Top guard rail for one side of a lifting platform, with its own rear leg.

- Datum: the outer face of a bolted plate on the control post, where the rail begins. Rearward, outward and down are counted from there.
- The leg stands 1,470 rearward and 167 outward, and ends 783 down, just above the deck.
- There it goes over a fixed plug of 21.3, and a 6 mm pin locks it 759 down. The pin lies along the platform.
- A hollow middle rail meets the leg from the front, 332 down, and is closed at that end by the leg.
- Someone may pull outward with 110 N anywhere on it.
- A hand lever swings past, its grip 205 outward.
- Hands slide along it all day, in humid air.
- 200 a year.

Hands shouldn't meet joints or edges, so rail and leg are one pipe with two bends and no weld at the corners. The pipe is 26.9 × 2.1 in S355. Its bore of 22.7 still goes over the 21.3 plug once zinc has narrowed it.

Both bends have a radius of 80, three times the diameter, and are made over a mandrel so that the thin wall stays round. That leaves 87 of straight pipe in front of the first bend, for the clamp. The outer side lies 181 out, clear of the lever.

If the leg alone held 110 N at the top, its foot would see 117 N m, or about 124 MPa, which S355 bears. The pin hole runs along the platform and so lies on the neutral axis.

The leg is longer than the brief's 783, which would put the rail's top only 798 above a deck that lifts people to 2.7 m, where a guard rail needs 1,100. It ends 1,088 down, so the top stands 1,103 above the deck. The pin hole is 1,064 down, and the middle rail and its vent hole are 545 down, about halfway.

The post's designer is asked for a post 180 longer, with the bolt holes for this rail 305 higher and those for the middle rail 92 higher. The post then ends 81 above the rail, and the console on it leaves 33 above the rail's plate. That is too little to lift the leg over its plug, which is 66 long. So the leg goes onto the plug with the rail's front end swung out past the console, and the rail is then swung in to the post.

The rail is hot-dip galvanised, as paint would wear off under hands. A 10 mm hole in the leg's front wall opens into the middle rail, so that air and zinc can leave it in the bath.

CAD program (CadQuery, mm):

```python
"""Right rail."""

import cadquery as cq

UCP204 = dict(height=33.3, long=127, wide=38, bolts=95, foot=14, top=65, body=22, bore=20, ring=31, short=12.7, rim=28.2)
TOP_Z = 548
TREAD_T = 2.28
PIPE_D = 26.9
PIVOT_Z = TOP_Z + UCP204["height"]
ARM_W = 31.75
STAGE = 65.2
HEAD_Z = PIVOT_Z + 2 * STAGE
DECK_REAR = 715
DECK_Y = 205
HEAD_TUBE_H = 63.5
SIDE_T = 3.42
SIDE_Y, DECK_Z = DECK_Y - TREAD_T - 0.2, HEAD_Z + HEAD_TUBE_H / 2
WEB_Y, DECK_TOP = SIDE_Y - SIDE_T, DECK_Z + TREAD_T
TOP_RAIL_Z, MID_RAIL_Z, RAIL_X, RAIL_R, RAIL_WALL = 1835, 1290, -770, 80, 2.1  # the rail's top is 1103 above the deck; a guard rail needs 1100
RAIL_PLATE_T = 4.76
VENT_D = 10
SPIGOT_D = 22.225
LEG_PIN_Z = DECK_TOP + 25
LEG_X, LEG_Y = DECK_REAR - SIDE_T - SPIGOT_D / 2, WEB_Y - SPIGOT_D / 2
RAIL_START_Y = ARM_W / 2 + RAIL_PLATE_T
RAIL_RUN, RAIL_OUT, RAIL_DROP = LEG_X - RAIL_X, LEG_Y - RAIL_START_Y, TOP_RAIL_Z - DECK_TOP - 1


def pipe(corners, radius, wall):
    """Pipe bent through these corners."""
    path = cq.Wire.makePolygon([cq.Vector(*c) for c in corners]).fillet(radius)
    start = cq.Plane(origin=corners[0], normal=cq.Vector(*corners[1]) - cq.Vector(*corners[0]))
    return cq.Workplane(start).circle(PIPE_D / 2).circle(PIPE_D / 2 - wall).sweep(path)


def top_rail_corners(s):
    """From the post out to the side, back along the deck, and down as a leg."""
    return [(0, 0, 0), (0, s * RAIL_OUT, 0), (RAIL_RUN, s * RAIL_OUT, 0), (RAIL_RUN, s * RAIL_OUT, -RAIL_DROP)]


s = 1

y = s * RAIL_OUT
leg_pin = (
    cq.Workplane("YZ", origin=(RAIL_RUN, y, LEG_PIN_Z - TOP_RAIL_Z))
    .circle(3)
    .extrude(PIPE_D, both=True)
)
# vents the middle rail in the zinc bath
vent = (
    cq.Workplane("YZ", origin=(RAIL_RUN, y, MID_RAIL_Z - TOP_RAIL_Z))
    .circle(VENT_D / 2)
    .extrude(-PIPE_D)
)

result = pipe(top_rail_corners(s), RAIL_R, RAIL_WALL).cut(leg_pin).cut(vent)
```
